- Joins a pump barrel above to an air-cylinder unit below, and rests both on a cabinet's posts.
- Datum: the plate's centre.
- Barrel: 62.9 mm spigot from above. Four M6 screws on an 82 mm circle, on the diagonals, reach 10.8 mm below the plate's upper face.
- Four spacers from below on a 90 mm square: 16 mm shoulder, 11.95 mm pilot 4.5 mm long, M8 thread in the end.
- Posts: 20 mm square, M8 threads, centres 180 × 240 mm.
- A sheet cap lies flat on top.
- Rear guard: two M5 screws, 12 mm either side of centre, enter a face 60 mm behind the centre, 5 mm above the underside.
- A valve body 32 mm across hangs down 88 mm behind the centre.
- Room air must pass to the barrel's open lower end.
- Load: 1,870 N pulls barrel and spacers apart.
- 200 a year.

The pump's force runs only between barrel and spacers, so the metal belongs there: a 120 mm square hub. Four 30 mm arms reach the posts and carry the pump's weight and any push on it. The gaps between them pass the valve body and the barrel's air.

I cut it by laser from 10 mm 304. Each spacer pulls 468 N, 22.6 mm outside a barrel screw. Over the 82 mm of metal left beside the M6 hole, that gives about 8 N/mm². The hub's middle bears more: there two spacers pull 16 mm outside their barrel screws, over the 57 mm left beside the barrel seat, which gives about 16 N/mm². 304 yields at about 200. The thickness is used for other things: a full 10 mm of M6 thread, and the spacers' bores, where 3.25 mm of countersink and the 4.5 mm pilot fit above each other. Countersunk heads stay under the face, so the cap lies flat.

The 63 mm barrel seat and the 12 mm spacer seats are bored in one set-up, because they align the pump with its drive. The arms' roots have 12 mm radii.

The part in CadQuery (millimetres):

```python
"""Load plate. Its hub joins barrel and drive, and its arms lie on the posts. The barrel breathes room air between the arms, from under the cap's skirt."""

import math

import cadquery as cq

CORNERS = [(-1, -1), (1, -1), (-1, 1), (1, 1)]  # front left, front right, rear left, rear right
PITCH = {3: 0.5, 4: 0.7, 5: 0.8, 6: 1, 8: 1.25, 10: 1.5, 16: 1.5}
CLEAR = {3: 3.4, 4: 4.5, 5: 5.5, 6: 6.6, 8: 9, 10: 11}
COUNTERSINK = 18.5
G18, G14, G38 = 9.73, 13.16, 16.66  # ISO 228 G1/8, G1/4, G3/8
PITCH.update({G18: 0.907, G14: 1.337, G38: 1.337})
TAP_DRILL = {3: 2.5, 4: 3.3, 5: 4.2, 6: 5, 8: 6.8, 10: 8.5, 16: 14.5, G38: 15.25}
TAP_ROOM = 4  # pitches of drilled hole under a blind thread
EDGE = 0.3  # chamfer on machined edges
BODY_W, BODY_D, FRAME_Z = 200, 260, 894
POST = 20
POST_X = (BODY_W - POST) / 2
POST_Y = (BODY_D - POST) / 2
PLUG_THREAD = 8
LOAD_PLATE_T, LOAD_HUB_W, LOAD_ARM_W, LOAD_ARM_R = 10, 120, 30, 12
SPACER_L = 130
SPACER_SQUARE = 90
SPACER_SEAT = 12
MOUNT_W = 120
MOUNT_T = 16
CYL_Z = FRAME_Z - SPACER_L - MOUNT_T
BACK_Z = MOUNT_T + SPACER_L / 2
BACK_SCREWS = [(i * 12, MOUNT_W / 2, BACK_Z + j * (SPACER_L + LOAD_PLATE_T) / 2) for i, j in CORNERS]  # two in the cylinder plate, two in the load plate
RAIL_THREAD = 5
RAIL_TAP = 12
BARREL_SPIGOT = 63
FOOT_CIRCLE = 82
FOOT_THREAD = 6
FOOT_HOLES = [(i * FOOT_CIRCLE / 2 / math.sqrt(2), j * FOOT_CIRCLE / 2 / math.sqrt(2)) for i, j in CORNERS]


def tapped_hole(d, depth, at):
    """A blind thread, with room for the tap under it."""
    thread = cq.Workplane("XZ", origin=at).circle(d / 2).extrude(depth)
    drill = cq.Workplane("XZ", origin=at).circle(TAP_DRILL[d] / 2).extrude(depth + TAP_ROOM * PITCH[d])
    return thread.union(drill)


plate = cq.Workplane("XY").rect(LOAD_HUB_W, LOAD_HUB_W).extrude(LOAD_PLATE_T)
arm_length = 2 * math.hypot(POST_X, POST_Y) + LOAD_ARM_W
arm_angle = math.degrees(math.atan2(POST_Y, POST_X))
for angle in (arm_angle, -arm_angle):
    plate = plate.union(cq.Workplane("XY").slot2D(arm_length, LOAD_ARM_W, angle).extrude(LOAD_PLATE_T))

plate = (
    plate.edges("|Z")
    .filter(lambda edge: math.hypot(edge.Center().x, edge.Center().y) < LOAD_HUB_W)
    .fillet(LOAD_ARM_R)
)

plate = (
    plate.faces(">Z").workplane(origin=(0, 0, 0))
    .hole(BARREL_SPIGOT)
    .edges(cq.selectors.NearestToPointSelector((0, 0, LOAD_PLATE_T)))
    .chamfer(EDGE)
)

plate = (
    plate.faces(">Z").workplane(origin=(0, 0, 0))
    .pushPoints(FOOT_HOLES)
    .hole(FOOT_THREAD)
    .faces(">Z").workplane(origin=(0, 0, 0))
    .rarray(SPACER_SQUARE, SPACER_SQUARE, 2, 2)
    .cskHole(SPACER_SEAT, COUNTERSINK, 90)
    .faces(">Z").workplane(origin=(0, 0, 0))
    .rarray(2 * POST_X, 2 * POST_Y, 2, 2)
    .hole(CLEAR[PLUG_THREAD])
)

for x, y, z in BACK_SCREWS[2:]:
    plate = plate.cut(tapped_hole(RAIL_THREAD, RAIL_TAP, (x, y, z + CYL_Z - FRAME_Z)))

result = plate
```
